Bare circuit board for a reed switch with an indicator light, potted in a narrow case. Positions run from the hollow's end wall, on its middle line.
- Hollow: 21.2 x 4.9 mm where the board lies, open below. The board goes in from there and rests on ledges.
- A rib, 0.9 mm wide, stands 0.4 mm out from the middle of the end wall.
- Two cable cores, 1.8 mm apart across the board, at 3.15 mm.
- A glass capsule hangs below; its 0.5 mm legs come up at 5.95 and 18.95 mm.
- A round window skirt, 4.4 mm wide, stands on the board at 15.15 mm and nearly divides the space above it.
- Resin comes from below through a 1.2 mm needle and must fill all the space above, on both sides of the skirt, without trapped air.
- 24 V DC, 40 mA at most; 40,000 boards a year.

The resin decides the outline as much as the circuit does. I use 0.8 mm FR4, 20.9 x 4.6 mm, which leaves 0.15 mm all round in the hollow.

At the cable end a 1.6 mm slot, open to the edge, takes the needle. The same slot fits over the rib on the end wall. Turned end for end, the board is only 0.1 mm too long to pass the rib, and a routing tolerance of ±0.1 mm can use that up, so check before potting that the core holes are at the rib's end. Air leaves by a 1.6 mm hole just before the window's skirt, at the other end of that space. Beyond the skirt lies a separate pocket, so both corners there are cut by 1.8 mm: one lets resin in and the other lets air out.

The cores have 0.8 mm holes, 1.8 mm apart. The capsule's legs have 0.7 mm holes at 13 mm pitch, which gives the 0.5 mm wires 0.1 mm all round for solder. Boards this small are best made and soldered in a panel.

The model, in FreeCAD:

```python
"""Switch board. Its origin is on the underside's plane and the middle line, 0.85 mm outside the hollow's end wall: x less 0.85 is the position from that wall."""

import FreeCAD as App
import Part
from FreeCAD import Vector

CASE_LENGTH = 23
CASE_W = 6.7
CASE_WALL = 0.85
ROOM_LENGTH = CASE_LENGTH - 2 * CASE_WALL
ROOM_W = CASE_W - 2 * CASE_WALL
LEAD_X = 4
BOARD_T = 0.8
BOARD_PLAY = 0.2
BOARD_LENGTH, BOARD_W = ROOM_LENGTH - 2 * BOARD_PLAY, ROOM_W - 2 * BOARD_PLAY
FILL_X, VENT_X, FILL_D = 2, 12.7, 1.6  # the resin's slot and the air's hole, at the two ends of the room over the board
BOARD_CORNER = 1.8  # the room beyond the window fills by one cut corner and vents by the other
CORE_PITCH = 1.8
CORE_HOLE_D = 0.8
REED_X = 13.3
REED_PITCH = 13
REED_HOLE_D = 0.7


def board_outline():
    x0 = (CASE_LENGTH - BOARD_LENGTH) / 2
    x1 = x0 + BOARD_LENGTH
    y = BOARD_W / 2
    r = FILL_D / 2
    edges = Part.makePolygon([
        Vector(FILL_X, -r, 0),
        Vector(x0, -r, 0),
        Vector(x0, -y, 0),
        Vector(x1 - BOARD_CORNER, -y, 0),
        Vector(x1, -y + BOARD_CORNER, 0),
        Vector(x1, y - BOARD_CORNER, 0),
        Vector(x1 - BOARD_CORNER, y, 0),
        Vector(x0, y, 0),
        Vector(x0, r, 0),
        Vector(FILL_X, r, 0),
    ]).Edges
    # The fill slot also takes the clocking rib
    slot_end = Part.Arc(Vector(FILL_X, r, 0), Vector(FILL_X + r, 0, 0), Vector(FILL_X, -r, 0))
    return Part.Face(Part.Wire(edges + [slot_end.toShape()]))


def hole(x, y, d):
    return Part.makeCylinder(d / 2, BOARD_T + 2, Vector(x, y, -1))


board = board_outline().extrude(Vector(0, 0, BOARD_T))
board = board.cut(hole(VENT_X, 0, FILL_D))
for side in (-1, 1):
    board = board.cut(hole(LEAD_X, side * CORE_PITCH / 2, CORE_HOLE_D))
    board = board.cut(hole(REED_X + side * REED_PITCH / 2, 0, REED_HOLE_D))

result = board
Part.show(result)
```
